Each arm of a small drone is a 5 mm square carbon tube with thin 0.5 mm walls. It lies in a channel under the chassis. This part closes the channel and holds the tube tight, yet lets the owner change an arm.

- The tube lies 19.5 mm deep in the channel. Its underside is 0.6 mm inside the chassis face.
- The channel is 5.16 mm wide at that face, inside a 0.3 mm chamfer.
- The chassis has two bosses for 1.7 × 8 mm thread-forming screws, 6 mm outward from the tube's inner end and 5.2 mm to each side of its axis.
- The tube must have no play, whatever the tolerance.
- In a hard landing 12.5 N pushes up on the foot, 162 mm beyond the channel's mouth. The tube's inner end then levers down on this part with 12.5 × 162 / 19.5 = 104 N.
- Yearly need: 240,000.

The cap has to press on the tube and not on the chassis. A raised land 4.8 mm wide enters the channel and stands 0.75 mm proud. The tube lies only 0.6 mm in, so the plate stays 0.15 mm off the chassis and the screws always squeeze the tube. The land runs almost the whole length, which spreads the pressure on the thin walls.

The plate is 2 mm thick, 7 mm wide and 20 mm long, with two ears that reach the screws. If the full 104 N acts at the very end, 6 mm from the screws, the bending there is 0.62 N·m, about 70 MPa across the holes. That calls for glass-filled nylon, and it makes the cap one of the harder-worked pieces.

It is injection moulded and parted at the face toward the chassis. The land tapers by 5°, so it also finds its way into the channel.

The model, in FreeCAD:

```python
"""Boom cap. Closes a socket from below. Its land enters the channel and presses the boom against the roof.

x runs outward along the boom from the drone's centre, and z upward from the ground: the boom's inner end is at x = 42.5, the chassis face at z = 40.9.
"""

import math

import FreeCAD as App
import Part
from FreeCAD import Vector

DRAFT = 1
INSIDE_R = 0.5
CLEAR_D = 1.9
BOOM_Z = 44
BOOM_SIZE = 5
SOCKET_SIZE = 7.6
SOCKET_Z = 40.9
SOCKET_END = 62
BOOM_START = 42.5
CAP_SCREWS = [(48.5, y) for y in (-5.2, 5.2)]
CAP_BOSS_D = 4.4
CAP_THICKNESS, CAP_GAP = 2, 0.15  # the cap stands this far off the frame, so its screws squeeze the boom


def outline(centres, corner, z):
    """The wire at z around equal arcs at the centres, anticlockwise from the +x side."""
    step = 360 / len(centres)
    arcs = [
        Part.makeCircle(corner, Vector(x, y, z), Vector(0, 0, 1), i * step, (i + 1) * step)
        for i, (x, y) in enumerate(centres)
    ]
    edges = []
    for arc, following in zip(arcs, arcs[1:] + arcs[:1]):
        edges.append(arc)
        edges.append(Part.makeLine(arc.valueAt(arc.LastParameter), following.valueAt(following.FirstParameter)))
    return Part.Wire(edges)


def tapered(centres, corner, z, height, draft=DRAFT):
    """The outline set at z and extruded by height (negative: downward), narrowing by the draft."""
    inset = abs(height) * math.tan(math.radians(draft))
    return Part.makeLoft([outline(centres, corner, z), outline(centres, corner - inset, z + height)], True, True)


def oblong(x0, x1, y0, y1, corner):
    """The centres of the corner arcs."""
    x0, x1, y0, y1 = x0 + corner, x1 - corner, y0 + corner, y1 - corner
    return [(x1, y1), (x0, y1), (x0, y0), (x1, y0)]


CAP_Z = SOCKET_Z - CAP_GAP - CAP_THICKNESS

top, half, land, ear = CAP_Z + CAP_THICKNESS, SOCKET_SIZE / 2 - 0.3, BOOM_SIZE / 2 - 0.1, CAP_SCREWS[1]

plate = tapered(oblong(BOOM_START - 0.5, SOCKET_END, -half, half, 1), 1, top, -CAP_THICKNESS)
ears = tapered([ear, (ear[0], -ear[1])], (CAP_BOSS_D + 1) / 2, top, -CAP_THICKNESS)
rib = tapered(
    oblong(BOOM_START + 0.3, SOCKET_END - 0.3, -land, land, INSIDE_R),
    INSIDE_R,
    top,
    BOOM_Z - BOOM_SIZE / 2 - top,
    5,
)
cap = plate.fuse(ears).removeSplitter().fuse(rib).removeSplitter()
for x, y in CAP_SCREWS:
    cap = cap.cut(Part.makeCylinder(CLEAR_D / 2, CAP_THICKNESS, Vector(x, y, CAP_Z)))

result = cap
Part.show(result)
```
